Design the shoulder pivot of a subsea arm, 12 a year. The upper arm is a pair of plates, each 20 mm thick, with inner faces 108 mm apart; the pin must hold them at that distance. Each plate has a 20 mm seat 7 mm deep in its inner face, the same in its outer face, and an 11 mm hole through the 6 mm web between them. Between the plates, a yoke turns on the pin in two 20 mm lined bushes that bear from 35 to 46.5 mm either side of the middle. The pivot's reaction reaches 15 kN, 18 kN at peak, in sea water.

One piece serves as pivot and spacer. Its body is 122 mm long, the 108 mm gap plus two 7 mm seats, so its end shoulders bear on the seats' floors and set the distance between the plates.

M10 studs, turned in one with the body, pass through the webs and take a washer and nut in each outer seat. Each stud is 18 mm long: 6 mm of web, 1.6 of washer and 8.4 of nut leave 2 mm over. A relief of 7.8 mm diameter and 3 mm length beside the body lets the thread run out clear of the shoulder.

Each side carries 7.5 kN, and bush and seat are 16.75 mm apart between centres. That gives 126 N m, or 160 MPa on the 20 mm body, and 190 at peak. Plain 316 would have almost no margin, so the bar is strain hardened, with a yield of 515 MPa. The ends are turned, and the body is ground to 19.96 mm for the bushes. The body's two end corners have a chamfer of 0.5 mm at 45 degrees. Sharp corners would scrape the bushes' lining on the way in, and with only 0.02 mm of play all round they could ride on the radius in a seat's corner and hold the shoulder off its floor. The chamfers clear a radius of up to 0.5 mm.

CAD program (CadQuery, mm):

```python
"""Cross pin. The shoulder's pivot; a nut holds each end."""

import cadquery as cq

RUN = 0.04  # running clearance, taken off the shaft
EDGE = 0.5  # lead-in chamfers
LATTICE_GAP = 108
PIN_D = 20
PIN_SEAT = 7
PIN_STUD = 18
STUD_D = 10
RELIEF_D = 7.8
RELIEF = 3

PIN_END = LATTICE_GAP / 2 + PIN_SEAT

# the body
pin = (
    cq.Workplane("XY")
    .cylinder(2 * PIN_END, (PIN_D - RUN) / 2)
    .faces("|Z")
    .edges()
    .chamfer(EDGE)
)

# a relief and a stud at each end
for end in (">Z", "<Z"):
    pin = (
        pin.faces(end)
        .workplane()
        .circle(RELIEF_D / 2)
        .extrude(RELIEF)
        .faces(end)
        .workplane()
        .circle(STUD_D / 2)
        .extrude(PIN_STUD - RELIEF)
        .faces(end)
        .edges()
        .chamfer(EDGE)
    )

result = pin
```
